The welded body of an outdoor robot needs its front closed, 20 a year. Heights are from the floor, widths from the middle. The centre, out to 155 mm, must lie against two frame posts and leave a recess 60 mm deep for a camera; beyond that, the wall meets side skins with inner faces at 239 mm, 62 mm ahead of the posts. The skins are 3 mm thick; outside, they stand upright from 473 to 671 mm, then slope in to a roof at 722 mm, which begins 194 mm out and whose sunken floor is at 698 mm. Two 30 mm rails lie on that floor at 111 mm each side. Between them, the wall must offer two M4 threads for optional equipment, 34 mm out at 719 mm and 53 mm out at 709 mm, both on the robot's left. Two 30 mm square arms point forward from the posts, also at 111 mm, with their tops at 563 mm. The finished body is lowered over them. A cable bundle and a microphone with a 12 mm thread pass through the recess. It keeps out rain and carries little load.

Recess and cheeks can be one sheet with four upright bends, so there are no seams in the corner where rain collects. I use 2 mm 5052-H32, which bends at a 2 mm inside radius and welds to the skins and roof.

The outline follows the inside of the skins and their slope, so the weld runs along a close edge. Where the rails pass, the top is cut down to the roof floor at 698 mm. Between them it rises to 727 mm, and two holes there take M4 clinch nuts.

The body comes down from above, so closed holes for the arms would not work. Two slots, 32 mm wide, run from the lower edge up to 564 mm and leave 1 mm above and beside each arm. A 25 mm hole takes a grommet for the cables, and a 12.2 mm one the microphone.

The part in build123d (millimetres):

```python
"""Front wall."""

import math
from build123d import *

PORTAL_Y = -230
SKIN = 2
SHELF_Z = 563
BODY_X = 242
BODY_FRONT = -307
SHOULDER = 671
ROOF = 722
ROOF_X = 194
TROUGH_X = 155
TROUGH_Z = 698
CHEEK_BOTTOM = 473
SIDE_T = 3
WALL_GROMMET, MICROPHONE = (0, 515), (60, 515)
UPSTAND_X, UPSTAND_SCREWS = 94, [(34, 719), (53, 709)]  # the recess wall rises between the rails; its two screws take an option
PROFILE = 30
PROFILE_X = 111
RAIL_TOP = TROUGH_Z + PROFILE
RECESS_Y = PORTAL_Y - PROFILE / 2 - SKIN  # recess wall, against the front posts
Z = Vector(0, 0, 1)
SIDES = (1, -1)
CLINCH = {4: (5.4, 7.9, 2), 5: (6.4, 8.7, 2), 6: (8.7, 11, 4)}  # self-clinching nuts: hole, body, height


def facing(y):
    """Sketch plane of (x, z) at y; it extrudes toward -y."""
    return Plane.XZ.offset(-y)


def level(z):
    return Plane.XY.offset(z)


def mirrored(half):
    """A whole outline from its right half."""
    return [*half, *[(-p[0], *p[1:]) for p in reversed(half)]]


def profile(plane, points):
    """A closed outline; a third number rounds that corner."""
    if sum(a[0] * b[1] - b[0] * a[1] for a, b in zip(points, [*points[1:], points[0]])) < 0:
        points = points[::-1]
    with BuildSketch(plane) as sketch:
        Polygon(*[p[:2] for p in points], align=None)
        for p in points:
            if len(p) > 2 and p[2]:
                fillet(sketch.vertices().sort_by_distance((p[0], p[1], 0))[0], p[2])
    return sketch.sketch


def oblong(plane, w, h, r=0, at=(0, 0)):
    return profile(plane, [(at[0] + a * w / 2, at[1] + b * h / 2, r) for a, b in ((1, 1), (-1, 1), (-1, -1), (1, -1))])


def rounds(plane, d, points=((0, 0),), bore=0):
    with BuildSketch(plane) as sketch:
        with Locations(*points):
            Circle(d / 2)
            if bore:
                Circle(bore / 2, mode=Mode.SUBTRACT)
    return sketch.sketch


def folded(plane, path, t, r=None):
    """Section of bent sheet: the metal lies left of the path, and each bend has the inside radius r."""
    r, path = r or t, [Vector(*p) for p in path]
    ways = [(b - a).normalized() for a, b in zip(path, path[1:])]
    near, far = [], []
    for p, a, b in zip(path, [ways[0], *ways], [*ways, ways[-1]]):
        q, turn = p + Z.cross(a + b) * (t / (1 + a.dot(b))), a.cross(b).Z
        radii = (0, 0) if abs(turn) < 1e-6 else (r + t, r) if turn > 0 else (r, r + t)
        near.append((p.X, p.Y, radii[0]))
        far.append((q.X, q.Y, radii[1]))
    return profile(plane, near + far[::-1])


def pierce(plane, d, depth, points):
    extrude(rounds(plane, d, points), amount=depth, mode=Mode.SUBTRACT)


def body_section(inset):
    """Shoulder and roof corners of the right half of the body's section, so far inside its surface."""
    slant = math.atan2(ROOF - SHOULDER, BODY_X - ROOF_X)
    return [(BODY_X - inset, SHOULDER - inset * math.tan(math.pi / 4 - slant / 2), 2 * SIDE_T - inset), (ROOF_X - inset * math.tan(slant / 2), ROOF - inset, 2 * SIDE_T - inset)]


half = [(TROUGH_X, RECESS_Y), (TROUGH_X, BODY_FRONT), (BODY_X + 5, BODY_FRONT)]
with BuildPart() as wall:
    extrude(folded(level(CHEEK_BOTTOM), mirrored(half[::-1])[::-1], SKIN), amount=RAIL_TOP - CHEEK_BOTTOM)
    extrude(profile(facing(0), mirrored([(BODY_X - SIDE_T, 0), *body_section(SIDE_T), (TROUGH_X - 12, ROOF - SIDE_T, 2), (TROUGH_X - 12, TROUGH_Z, 2),
                                         (UPSTAND_X, TROUGH_Z, 2), (UPSTAND_X, RAIL_TOP - 1, 2)])), amount=-BODY_FRONT + 5, mode=Mode.INTERSECT)
    plane = facing(RECESS_Y + SKIN)
    extrude([oblong(plane, PROFILE + 2, 2 * (SHELF_Z + 1 - CHEEK_BOTTOM), 1, (s * PROFILE_X, CHEEK_BOTTOM)).face() for s in SIDES], amount=SKIN, mode=Mode.SUBTRACT)  # for the shield arms
    pierce(plane, 25, SKIN, [WALL_GROMMET])
    pierce(plane, 12.2, SKIN, [MICROPHONE])
    pierce(plane, CLINCH[4][0], SKIN, UPSTAND_SCREWS)

result = wall.part
```
